A telescopic boom's outer tube is 279.4 mm square with 15.9 mm walls and outside corners of 31.75 mm radius. It is used as rolled, to 1% of its size. The inner tube bears on pads just inside its open end. They push outwards on the flat walls with an estimated 100 kN, centred 95 mm behind the mouth.

What's needed at the mouth is a piece that:
- keeps the tube square under that load;
- carries a 6 mm rubber wiper in two halves, up to 356 mm square overall, its back flush with the mouth. Each half is held at two points 140 mm apart, 161 mm above or below the boom's axis;
- lets the wiper be changed from the front, in mud and grit.

Three booms per rig, 180 a year.

A wall pushed from inside wants to bow, and it is weakest at the open end. A flat ring round the outside stiffens it without taking room from the pads. It is laser-cut from 19 mm S355, 363 mm square, which puts 40 mm of steel on edge around the tube.

The ring slides over the tube and is welded there. An opening of 279.7 mm would clear a tube of nominal size by 0.3 mm. But a tube rolled 1% large measures 282.2 mm, and such a ring is 2.5 mm too small for it. So the opening is 282.7 mm, 0.5 mm more than the largest tube. Round the smallest, of 276.6 mm, that leaves a gap of 3 mm a side and 4 mm at the corners. The ring is wedged central before it is welded, and the weld's leg is made longer by the gap. The opening's corners follow the tube's 31.75 mm radius; the outer corners have 60 mm.

Its front face is the wiper's seat. Four tapped M8 holes, at ±70 and ±160.7 mm, lie near the middle of the 40 mm border. The wiper's screws go in from the front, so a torn half is changed without drawing out the inner tube. The wall's stress under the pads is to be tested.

The model, in build123d:

```python
"""Outer collar."""

import functools
import math
from typing import NamedTuple
from build123d import *

Z = Vector(0, 0, 1)
T16 = 15.88
T19 = 19.05
S355 = "structural steel S355"
YELLOW = "#e3a820 paint"


class Nose(NamedTuple):
    """A circle that an outline wraps round."""

    x: float
    y: float
    r: float


def edges_round(points, closed=True):
    """Lines and arcs through corners (x, y), rounded corners (x, y, r) and noses."""
    spots, count, circles = [Vector(p[0], p[1]) for p in points], len(points), []
    sense = 1 + 1e6 * sum(spots[k - 1].cross(spots[k]).Z for k in range(count))
    for k, point in enumerate(points):
        before, after = (spots[k] - spots[k - 1]).normalized(), (spots[(k + 1) % count] - spots[k]).normalized()
        if isinstance(point, Nose) or len(point) == 2:
            circles.append((spots[k], math.copysign(point[2], sense) if len(point) > 2 else 0))
        else:
            circles.append((spots[k] + (after - before).normalized() * point[2] / math.sqrt((1 + before.dot(after)) / 2), math.copysign(point[2], before.cross(after).Z)))
    runs = []
    for (a, ra), (b, rb) in zip(circles, circles[1:] + circles[:closed]):
        heading = math.atan2((b - a).Y, (b - a).X) - math.asin((rb - ra) / (b - a).length)
        right = Vector(math.sin(heading), -math.cos(heading))
        runs.append((a + right * ra, b + right * rb, Z.cross(right)))
    edges = []
    for k, (start, end, way) in enumerate(runs):
        edges += [Edge.make_line(start, end)] if (end - start).length > 1e-4 else []
        if circles[(k + 1) % count][1]:
            edges.append(Edge.make_tangent_arc(end, way, runs[(k + 1) % len(runs)][0]))
    return edges


def outline(points):
    """A face inside the points; a number stands for a circle of that diameter."""
    face = Face(Wire.make_circle(points / 2) if isinstance(points, (int, float)) else Wire(edges_round(points)))
    return face if face.normal_at().Z > 0 else -face


def rectangle(u0, u1, v0, v1, r=0):
    return [(u, v, r) if r else (u, v) for u, v in ((u0, v0), (u1, v0), (u1, v1), (u0, v1))]


def oblong(width, height, r=0):
    return rectangle(-width / 2, width / 2, -height / 2, height / 2, r)


def grid(us, vs):
    return [(u, v) for u in us for v in vs]


def both(size, middle=0):
    return middle - size, middle + size


def plate(thickness, edge, holes=None, windows=(), bores=()):
    """A flat piece about its middle plane. holes: {diameter: centres}; bores: further cutters."""
    rim, openings = outline(edge), [outline(w) for w in windows]
    with BuildPart() as piece:
        with BuildSketch():
            add(rim)
            for opening in openings:
                add(opening, mode=Mode.SUBTRACT)
            for diameter, centres in (holes or {}).items():
                with Locations(*centres):
                    Circle(diameter / 2, mode=Mode.SUBTRACT)
        extrude(amount=thickness / 2, both=True)
        if bores:
            add(list(bores), mode=Mode.SUBTRACT)
    return piece.part


def listed(name, function, entry):
    make = functools.cache(function)
    make.title, make.entry = name, entry
    return make


def title_of(function):
    return function.__name__[5:].replace("_", " ").capitalize()


def made(material, finish, **more):
    """Marks a piece that the shop makes."""
    return lambda function: listed(title_of(function), function, {"folder": function.__name__[5:], "material": material, "finish": finish, **more})


OUTER_TUBE = 279.4
TUBE_WALL = T16
COLLAR = 42
SCRAPER_BOLT = 70


def collar(size):
    """Its opening passes a tube rolled 1% large, with 0.5 to spare; the weld fills the gap round a smaller one."""
    opening = 1.01 * size + 0.5
    return plate(T19, oblong(size + 2 * COLLAR, size + 2 * COLLAR, 60), {8: grid(both(SCRAPER_BOLT), both(size / 2 + COLLAR / 2))}, [oblong(opening, opening, 2 * TUBE_WALL)])


@made(S355, YELLOW)
def make_outer_collar():
    return collar(OUTER_TUBE)


result = make_outer_collar()
```
